Please draw the link between shoulder and elbow of a small teaching robot. Left and right should be the same piece, 4,000 a year in all.

At the shoulder it sits on a servo disc 24 mm across, which has a centring spigot 7.7 mm across and 1.7 mm high, and two M3 threads 8 mm to either side of it. At the start one thread lies in front of the spigot and one behind, square to the torso's length. The screws' heads are 9.5 mm across. Pupils must be able to set the arm's starting angle anywhere from straight down the torso to 120 degrees forward of that, without taking the disc off its servo.

The elbow's pivot, another 7.7 mm spigot, lies 32 mm from the shoulder's axis. The elbow's stack allows 2 mm for this link. Other pieces of the building set should fit too: 3.7 mm and 8 mm holes on an 8 mm grid. The arm lifts a 25 g model at up to 102 mm from the shoulder, and gets knocked in use.

A flat plate does all of this, and as both its faces are alike, it serves left and right. It is laser-cut from 2 mm aluminium. As nothing is bent, it can be of hard 6061-T6, which resists knocks better than a folding alloy. Tumbling takes off the sharp edges.

The plate is 24 mm wide, like the servo's disc, with round ends about the two axes 32 mm apart. Both axes have 8 mm holes for the spigots, with a third midway on the grid.

Round the shoulder, two curved slots replace single screw holes. Their centre lines sweep 136 degrees, so the arm can be set anywhere within that angle before the screws are tightened. That leaves 8 degrees to spare at either end, provided that the right arm's plate is turned over from the left's. About 2.1 mm of metal is left inside and outside the slots, and the 9.5 mm heads span it.

Round the elbow lie eight 3.7 mm holes on a 16 mm circle, and two more flank the middle hole, for other pieces of the set.

CAD program (build123d, mm):

```python
"""Upper arm."""

import math
from build123d import *

SHEET = 2
GRID = 8
SMALL_HOLE = 3.7
LARGE_HOLE = 8
STRIP = 24  # width of the plate
RING_HOLES = 8
UPPER_ARM_L = 32
ARC_SLOT_MID, ARC_SLOT_SWEEP = 150, 136
CUT = Mode.SUBTRACT
SIDES = (1, -1)


def polar(r, degrees, about=(0, 0)):
    return about[0] + r * math.cos(math.radians(degrees)), about[1] + r * math.sin(math.radians(degrees))


def ring(about):
    return [polar(GRID, 360 * k / RING_HOLES, about) for k in range(RING_HOLES)]


def upper_arm_outline():
    with BuildSketch() as arm:
        with Locations((UPPER_ARM_L / 2, 0)):
            SlotCenterToCenter(UPPER_ARM_L, STRIP)
        with Locations((0, 0), (UPPER_ARM_L / 2, 0), (UPPER_ARM_L, 0)):
            Circle(LARGE_HOLE / 2, mode=CUT)
        with Locations(*ring((UPPER_ARM_L, 0)), *[(UPPER_ARM_L / 2, s * GRID) for s in SIDES]):
            Circle(SMALL_HOLE / 2, mode=CUT)
        for middle in (ARC_SLOT_MID, ARC_SLOT_MID + 180):
            SlotArc(Edge.make_circle(GRID, start_angle=middle - ARC_SLOT_SWEEP / 2, end_angle=middle + ARC_SLOT_SWEEP / 2), SMALL_HOLE, mode=CUT)
    return arm.sketch


with BuildPart() as arm:
    extrude(upper_arm_outline(), amount=SHEET, dir=(0, 0, 1))

result = arm.part
```
